Where a model boat's steering rod leaves the hull, this fitting is glued into a 10 mm hole in a wall up to 5 mm thick. It carries a rubber bellows on the outside. The rod is 2.7 mm across, and while steering it also moves sideways, up to 2.3 mm each way from the hole's centre. It must never rub, even if the owner drills half a millimetre off.

The bellows' cuff is 5.9 mm deep. Measured from its open end, it has a 9.5 mm bore and a 10.5 mm groove from 3.5 to 4.4 mm. It stretches over the fitting and has to stay on and seal when the rod pulls at it. Lake water, spray and sun. Forces are only those of the rubber. 20,000 fittings a year.

The rod needs 2.7 + 2 × (2.3 + 0.5) = 8.3 mm, and the hull gives 10. I bore it to 9 mm, which leaves a wall of 0.5 mm. That is thin for a glued plastic part that owners will push and twist, so it is aluminium 6061, turned from bar in round steps.

The spigot is 6.3 mm long and so passes a 5 mm wall. A 14.5 mm flange, 1.7 mm thick, stops it at the hull and gives the glue a ring about 2 mm wide.

On the outside a 10 mm nipple, 5.3 mm long, stretches the cuff by 0.5 mm on diameter for the seal. An 11 mm bead from 3.5 to 4.4 mm sits in the cuff's groove and holds against the rod's pull. The outer edges are broken by 0.25 mm at the spigot's end and the flange.

The part in OpenSCAD (millimetres):

```openscad
// Hull fitting.

$fn = 96;

spigot_d = 10;
spigot_length = 6.3;
flange_d = 14.5;
flange_t = 1.7;
fitting_bore = 9;

nipple_l = 5.3;
bead_d = 11;
bead_z0 = 3.5;
bead_z1 = 4.4;

edge = 0.25;

// The fitting's half section, from the hull end to the nipple's end.
module fitting_section() {
    bore = fitting_bore / 2;
    spigot = spigot_d / 2;
    flange = flange_d / 2;
    bead = bead_d / 2;
    end = -flange_t - spigot_length;

    polygon([
        [bore, end],
        [spigot - edge, end],
        [spigot, end + edge],
        [spigot, -flange_t],
        [flange - edge, -flange_t],
        [flange, edge - flange_t],
        [flange, -edge],
        [flange - edge, 0],
        [spigot, 0],
        [spigot, bead_z0],
        [bead, bead_z0],
        [bead, bead_z1],
        [spigot - edge, nipple_l],
        [bore, nipple_l]
    ]);
}

rotate_extrude() fitting_section();
```
